- A plug-in contact: it grips one bar of an overhead busway when the unit is pushed on, and carries 60 A at 600 V AC.
- Datum: the rear face of a copper strap 18 mm wide, to which it is held by one M5 bolt.
- The bar is 6.35 mm thick, and its front edge lies 31.5 mm behind the datum. Neighbouring bars are at 48 mm centres, and 25.4 mm of air must remain between phases with the contacts spread.
- On its way it passes a moulded sleeve, 20 mm square at the strap and 19 mm square at its end, 26 mm further back.
- The fitter cannot see the bars while plugging in, so the contact must find them with an error of 2 mm. Once the unit is home, its guide rails, 147 mm apart on a duct 146 mm high, keep it within 0.5 mm of the middle.
- It has to keep its grip for years, warm from the current, and survive being unplugged and moved.
- We need 6,000 a year.

Gripping and conducting are usually two parts, a copper contact and a steel spring. Beryllium copper strip does both, so the stab is one U of 1.2 mm strip, 18 mm wide.

- **Legs.** They close to a 2 mm gap, so a 6.35 mm bar spreads each by 2.2 mm. The bending stress is about 1.5 x 138,000 x 1.2 x 2.2 / 36² = 420 MPa, against a yield of 700, so they spring back. With the unit 0.5 mm off the middle, one leg spreads by 2.7 mm and sees 520 MPa, which still holds. Left 2 mm off, it would see 800 and stay bent, so the grip depends on the guide rails.
- **Reach.** The gripping lands lie 36 to 41.5 mm from the strap, which puts them 4.5 to 10 mm onto the bar.
- **Flared tips.** The mouth is about 11 mm wide and takes in a bar that stands 2 mm off.
- **Section.** Two legs give 2 x 18 x 1.2 = 43 mm², or 1.4 A/mm².
- **Width.** At 18 mm it fits the sleeve closely enough to turn only a few degrees on its single bolt. The sleeve alone is not enough: turned by the 6° that it allows, the mouth would take in a bar only 1.5 mm off, not 2. So the stab is bolted to its strap in a jig, which holds it central on the strap and square to it within 2° while the bolt is tightened. That leaves 2.1 mm.

It is blanked and formed on the multi-slide, with bend radii of twice the thickness, then silver plated for a low contact resistance.

The model, in OpenSCAD:

```openscad
// Stab. Its fingers spread over a busbar 6.35 thick.
// A jig holds it square to the strap within 2 degrees while it is bolted on, so that its mouth takes in a bar 2 mm off.

$fn = 96;
eps = 0.01;

CONTACT_T = 1.2;
CONTACT_W = 18;
STAB_GAP = 2;

function unit(p) = p / norm(p);
function left(p) = [-p.y, p.x];
function turn(a, b) = atan2(a.x * b.y - a.y * b.x, a * b);
function turned(p, a) = [p.x * cos(a) - p.y * sin(a), p.x * sin(a) + p.y * cos(a)];

// One bend's arc, shifted to the left of the middle line by side; r: the middle line's radius.
function bend(at, corner, onward, r, side) =
    let (
        into = unit(corner - at),
        angle = turn(into, onward - corner),
        setback = r * tan(abs(angle) / 2),
        middle = corner - into * setback + left(into) * sign(angle) * r,
        steps = ceil(abs(angle) * $fn / 360)
    )
    [for (i = [0:steps])
        middle - left(turned(into, angle * i / steps)) * (sign(angle) * r - side)];

// The path's middle line, shifted to its left by side.
function edge(path, r, side) =
    let (n = len(path))
    [
        path[0] + left(unit(path[1] - path[0])) * side,
        for (i = [1:n - 2]) each bend(path[i - 1], path[i], path[i + 1], r, side),
        path[n - 1] + left(unit(path[n - 1] - path[n - 2])) * side
    ];

// The section of a bent strip about its middle line; r: the inside radius.
module strip(path, t, r) {
    one = edge(path, r + t / 2, t / 2);
    other = edge(path, r + t / 2, -t / 2);
    polygon(concat(one, [for (i = [len(other) - 1:-1:0]) other[i]]));
}

// A sprung U of strip on its bolt; half: its middle line from the web to one tip.
module contact(half, wide, r) {
    mirrored = [for (i = [len(half) - 1:-1:0]) [-half[i].x, half[i].y]];
    difference() {
        rotate([90, 0, 90])
            linear_extrude(height = wide, center = true)
                strip(concat(mirrored, half), CONTACT_T, r);
        translate([0, 0, -eps])
            cylinder(r = 2.75, h = CONTACT_T + 2 * eps);
    }
}

v = (STAB_GAP + CONTACT_T) / 2;

contact([[9.2, CONTACT_T / 2], [v, 36], [v, 41.5], [v + 4.5, 48]], CONTACT_W, 2 * CONTACT_T);
```
